- Holds the thigh stump, in its liner, at the top of a prosthetic leg. Every one is different; 1,000 a year.
- Datum: lower face of a metal anchor, on the leg's axis; x forward, z up. It is a right leg, so its inner side lies toward +y.
- Limb with liner, nearly elliptical (back, front, half width): z 36: −32, 42, 34; z 50: −39.5, 61.5, 46.5; z 125: −55.5, 66.5, 57.5; z 185: −65.5, 74.5, 65.5; z 270: −73.5, 85.5, 74.5.
- Brim: about z 258 on the outer side, 214 at the groin.
- Anchor: 41 mm round with a lug to x 27, 23 mm high. Its clamp screw at x 22, z 10 is reached from the inner side.
- Load plate: 60 × 6 mm, top at z 36; four M6 screws on a 27 mm circle, in steel sleeves 11 mm wide and 7 mm long, join it to the anchor.
- Air valve, 16 mm, on the inner side at x 10, z 55.
- Load: 1,230 N, 154 N m. Must hold suction.

No two limbs match, so any mould would be used once. I print the socket in PA12 powder straight from the limb's shape and paint it.

The wall is 4.5 mm. Just above the floor the socket is roughly a tube of 51 mm mean radius, so 154 N m gives 154,000 / (π × 51² × 4.5) = 4.2 MPa. The 1,230 N adds 1,230 / (2π × 51 × 4.5) = 0.85 MPa. Together that is about 5 MPa, low enough for a plastic that is flexed at every step.

The floor is the harder place. It is 6.6 mm thick between anchor and plate, and the steel sleeves pass through 11.6 mm holes in it, which are to keep the screws' preload off the plastic. The plate's recess is 0.4 mm deeper than the plate, for a bed of epoxy. Pockets have 0.3 mm of clearance for the print's tolerance. A bed of 0.2 mm would be too thin for that tolerance: the floor would be 6.8 mm thick, and one printed 0.3 mm too thick would measure 7.1 mm, 0.1 mm more than the sleeves, and be squeezed after all. With the bed of 0.4 mm such a floor measures 6.9 mm, 0.1 mm less than the sleeves, which still take the preload. A 9.5 mm hole on the inner side leads the key to the clamp screw, and a 28 mm boss thickens the wall round the air valve. Elastic sealant round the plate's rim, over its screws and in the valve's hole keeps the suction.

A brim cut off square would chafe the skin at the groin with its hard edge. Its inner and outer edges are therefore rounded to a radius of 2 mm, which takes up 4 mm of the 4.5 mm wall.

The model, in CadQuery:

```python
"""Socket."""

import math
import cadquery as cq

CLAMP_D = 41
ANCHOR_H = 23
ANCHOR_PCD = 27
SOCKET_FLOOR = 36
ANCHOR_LUG, ANCHOR_PINCH = 27, (22, 8, 10)  # the slit lug in front, and the seat of its screw
FLOOR_PLATE_D, FLOOR_PLATE_T, FLOOR_BED = 60, 6, 0.4  # on a bed of epoxy, thicker than the print's tolerance, it spreads the leg's pull over the socket's floor
FLOOR_SLEEVE_D = 11
SOCKET = [(3, -23, 30, 23, 0, 2, 2.4), (8, -30, 33, 28, 0, 2, 2.2), (15, -36, 39, 34, 0, 2, 2.1), (26, -40, 50, 41, 4, 2.1, 2.1), (37, -42, 60, 46, 8, 2.1, 2.1),
          (50, -44, 66, 51, 10, 2.1, 2.1), (75, -49, 68, 55, 10, 2.1, 2.1), (125, -60, 71, 62, 7, 2.1, 2.1), (185, -70, 79, 70, 5, 2.2, 2.2), (270, -78, 90, 79, 6, 2.3, 2.3)]
SOCKET_WALL = 4.5
PRINT_GAP = 0.3
LIMB = [(SOCKET_FLOOR, -32, 42, 34, 5, 2.1, 2.1), (41, -37, 55, 42, 8, 2.1, 2.1),
        *((z, back + SOCKET_WALL, front - SOCKET_WALL, half - SOCKET_WALL, *rest) for z, back, front, half, *rest in SOCKET if z >= 50)]
BRIM = [(-95, 262), (-60, 252), (-10, 226), (45, 216), (95, 214)]  # y, z: high on the outer side, low at the groin
BRIM_R = 2  # round its inner and outer edges, to spare the skin
AIR_VALVE_AT = (10, 55, 55)
AIR_VALVE_D = 16


def section(z, back, front, half, mid, n_back, n_front):
    """The outline at height z. n: 2 an ellipse, 3 full, 6 nearly square."""
    fine = []
    for k in range(401):
        c, s = math.cos(k * math.pi / 400), math.sin(k * math.pi / 400) * (0 < k < 400)
        n, reach = (n_front, front - mid) if c > 0 else (n_back, mid - back)
        fine.append(cq.Vector(mid + math.copysign(reach * abs(c) ** (2 / n), c), half * s ** (2 / n), z))
    run = [0]
    for a, b in zip(fine, fine[1:]):
        run.append(run[-1] + (b - a).Length)
    points = [fine[0]]
    for k in range(1, 14):
        s = run[-1] * k / 14
        i = sum(r <= s for r in run) - 1
        points.append(fine[i] + (fine[i + 1] - fine[i]) * ((s - run[i]) / (run[i + 1] - run[i])))
    points.append(fine[-1])
    return cq.Wire.assembleEdges([
        cq.Edge.makeSpline([cq.Vector(p.x, side * p.y, z) for p in points], [cq.Vector(0, side * way * run[-1] / 14, 0) for way in (1, -1)],
                           parameters=list(range(15)), scale=False) for side in (1, -1)])


def even(rows, count):
    """Rows at even steps, on curves that pass through the given ones and never overshoot them."""
    steps = [math.hypot(b[0] - a[0], max(abs(v - u) for u, v in zip(a[1:4], b[1:4]))) for a, b in zip(rows, rows[1:])]
    rates = [[(v - u) / h for u, v in zip(a, b)] for a, b, h in zip(rows, rows[1:], steps)]
    slopes = [rates[0], *([2 * p * q / (p + q) if p * q > 0 else 0 for p, q in zip(a, b)] for a, b in zip(rates, rates[1:])), rates[-1]]
    out = []
    for i in range(count):
        s, k = i * sum(steps) / (count - 1), 0
        while k < len(steps) - 1 and s > steps[k]:
            s, k = s - steps[k], k + 1
        t, h = s / steps[k], steps[k]
        out.append([(1 + 2 * t) * (1 - t) ** 2 * a + t * (1 - t) ** 2 * h * p + t * t * (3 - 2 * t) * b + t * t * (t - 1) * h * q for a, b, p, q in zip(rows[k], rows[k + 1], slopes[k], slopes[k + 1])])
    return out


def body(rows, count):
    """A smooth solid along z through the rows."""
    return cq.Workplane(obj=cq.Solid.makeLoft([section(*row) for row in even(rows, count)]))


def past(line, to):
    """All that lies between a line in the YZ plane and the height to, right across the leg."""
    return (
        cq.Workplane("YZ")
        .moveTo(*line[0])
        .spline(line[1:], includeCurrent=True)
        .lineTo(line[-1][0], to)
        .lineTo(line[0][0], to)
        .close()
        .extrude(120)
        .mirror("YZ", union=True)
    )


def bored(at, along, d, depth):
    return cq.Workplane(obj=cq.Solid.makeCylinder(d / 2, depth, cq.Vector(*at), cq.Vector(*along)))


def anchor(grow):
    r, turn = CLAMP_D / 2 + grow, math.radians(68)
    flank = r * math.cos(turn), r * math.sin(turn)
    lug = ANCHOR_LUG + grow
    half = flank[1] - (lug - flank[0]) / math.tan(turn)
    return (
        cq.Workplane("XY")
        .moveTo(*flank)
        .threePointArc((-r, 0), (flank[0], -flank[1]))
        .lineTo(lug, -half)
        .lineTo(lug, half)
        .close()
        .extrude(ANCHOR_H)
        .faces(">X")
        .edges("|Z")
        .fillet(5)
    )


sleeves = (
    cq.Workplane("XY")
    .polarArray(ANCHOR_PCD / 2, 45, 360, 4)
    .circle(FLOOR_SLEEVE_D / 2 + PRINT_GAP)
    .extrude(SOCKET_FLOOR)
)

socket = (
    body(SOCKET, count=26)
    .union(bored(AIR_VALVE_AT, (0, -1, 0), AIR_VALVE_D + 12, 14))
    .cut(body(LIMB, count=26))
    .cut(past(BRIM, 300))
    .edges()
    .filter(lambda e: e.Center().z > 200 and e.Length() > 2 * SOCKET_WALL)  # the edges along the brim, not those across the wall
    .fillet(BRIM_R)
    .cut(bored(AIR_VALVE_AT, (0, -1, 0), AIR_VALVE_D + 2 * PRINT_GAP, 20))
    .cut(anchor(PRINT_GAP))
    .cut(bored(ANCHOR_PINCH, (0, 1, 0), 9.5, 30))  # way to the anchor's pinch screw, on the inner side
    .cut(bored((0, 0, SOCKET_FLOOR - FLOOR_PLATE_T - FLOOR_BED), (0, 0, 1), FLOOR_PLATE_D + 2 * PRINT_GAP, FLOOR_PLATE_T + 1))
    .cut(sleeves)
)

result = socket
```
